The nose of a robot's hood is one folded 2 mm sheet. Two identical ribs, 267 mm apart in height, back it and tie the frame's front ends together. Design the rib.

Datum: the inner face of the nose's flat front, at the robot's middle; distances run back and sideways.

- The flat front reaches 194.5 mm to each side. From there the cheeks run straight to a point 82 mm back and 353 mm out.
- A 25 mm wide frame member stands at each side, its front 90 mm back and its inner face 333 mm out. At the lower rib it is an upright post; at the upper rib it is a rail that runs back, its open end to the front.
- M6 x 12 screws enter square to the sheet: two in the front, 165 mm to each side, and one in each cheek, 73 mm back and 336 mm out.
- The sheet comes off for service, with no access behind it.
- A person leaning on the nose pushes with 500 N at the middle.
- 40 ribs a year.

The rib has to follow a bent outline, take screws from the front and act as a beam 666 mm long. One flat plate does all three: 12 mm S235, laser-cut to the inside of the nose.

The band is 24 mm deep. A 500 N push at the middle makes 83 N m, and 12 x 24² / 6 = 1,152 mm³ brings that to 72 MPa.

The thickness serves the screws. They enter the plate's edge, where an M6 thread leaves 3 mm of steel on either side. The holes are 16 mm deep, so the 10 mm of screw beyond the sheet never bottoms, and 8 mm of band remains behind the two in front.

At each end the rib hooks round the frame member, passing 1 mm in front of it and then along its inner face. The hook sets the rib's place and gives the lower rib a weld on two sides. The upper rib has only the rail's open end behind it, so it is welded along the inner face alone, above and below: two runs of 22 mm, ample for the 250 N at each end. Bending a bar to this outline would need a jig; the laser needs none.

The model, in build123d:

```python
"""Nose rib."""

from functools import cache
from build123d import *

X = Vector(1, 0, 0)
Z = Vector(0, 0, 1)
SIDES = (-1, 1)  # left, right; the right side mirrors the left
SKIN = 2
HOOD_Y = 360
SEAM_Z = 909
NOSE_X = -842
NOSE_Y = 195
CORNER_X = -757
SEAM_OFF = 14
MID_ROW_Z = 628
TUBE_H = 25
FRAME_Y = HOOD_Y - SKIN
FRAME_X0 = -750
NOSE_POST_X = FRAME_X0 + TUBE_H / 2
NOSE_SCREW_Y = 165
CHEEK_SCREW_U = 160
RIB_T, RIB_W, RIB_ZS = 12, 24, (MID_ROW_Z, SEAM_Z - SEAM_OFF)


def seat(point, way):
    """A place whose own z points along way."""
    return Location(Plane(tuple(point), z_dir=way))


def seats(points, way):
    return [seat(p, way) for p in points]


def cheek(side, inset=0):
    """The plane of a nose cheek: its x runs back from the nose's corner, its z points out."""
    run = Vector(CORNER_X - NOSE_X, side * (HOOD_Y - NOSE_Y), 0).normalized()
    out = run.cross(Z) * -side
    return Plane(Vector(NOSE_X, side * NOSE_Y, 0) - out * inset, x_dir=run, z_dir=out)


def cheek_seats(side, points):
    return [seat(cheek(side).origin + cheek(side).x_dir * u + Z * z, cheek(side).z_dir) for u, z in points]


NOSE_SEATS = seats([(NOSE_X, s * NOSE_SCREW_Y, z) for s in SIDES for z in RIB_ZS], -X) + [p for s in SIDES for p in cheek_seats(s, [(CHEEK_SCREW_U, z) for z in RIB_ZS])]
CUT = Mode.SUBTRACT


def outline(corners):
    """A sketch through the corners; a third number rounds that corner."""
    points = [tuple(c[:2]) for c in corners]
    if sum(a[0] * b[1] - a[1] * b[0] for a, b in zip(points, points[1:] + points[:1])) < 0:
        points.reverse()
    with BuildSketch() as sketch:
        Polygon(*points, align=None)
        for u, v, radius in (c for c in corners if len(c) == 3):
            fillet(sketch.vertices().sort_by_distance((u, v, 0))[0], radius)
    return sketch.sketch


def pierce(places, diameter, depth):
    """A hole into the work under each seat."""
    with Locations(*places):
        Cylinder(diameter / 2, depth, align=(Align.CENTER, Align.CENTER, Align.MAX), mode=CUT)


@cache
def make_nose_rib():
    """It follows the inside of the nose, and hooks round the inner faces of the frame members.

    x runs back and y sideways; the brief's datum lies at x = -840, y = 0. z = 0 is the middle of the plate's thickness.
    """
    def on_cheek(inset, x=None, y=None):
        at, run = cheek(1, inset).origin, cheek(1).x_dir
        point = at + run * ((x - at.X) / run.X if y is None else (y - at.Y) / run.Y)
        return point.X, point.Y

    post_y = FRAME_Y - TUBE_H
    half = [(*on_cheek(SKIN, x=NOSE_X + SKIN), 6), on_cheek(SKIN, y=FRAME_Y - 5), (FRAME_X0 - 1, FRAME_Y - 5), (FRAME_X0 - 1, post_y), (NOSE_POST_X + 10, post_y),
            (NOSE_POST_X + 10, post_y - 20), (*on_cheek(SKIN + RIB_W, y=post_y - 20), 10), (*on_cheek(SKIN + RIB_W, x=NOSE_X + SKIN + RIB_W), 20)]
    corners = half + [(x, -y, *r) for x, y, *r in reversed(half)]
    with BuildPart() as part:
        extrude(outline(corners), amount=RIB_T / 2, both=True)
        pierce([Pos(0, 0, -RIB_ZS[0]) * p * Pos(0, 0, -SKIN) for p in NOSE_SEATS[::2]], 6, 16)
    return part.part


result = make_nose_rib()
```
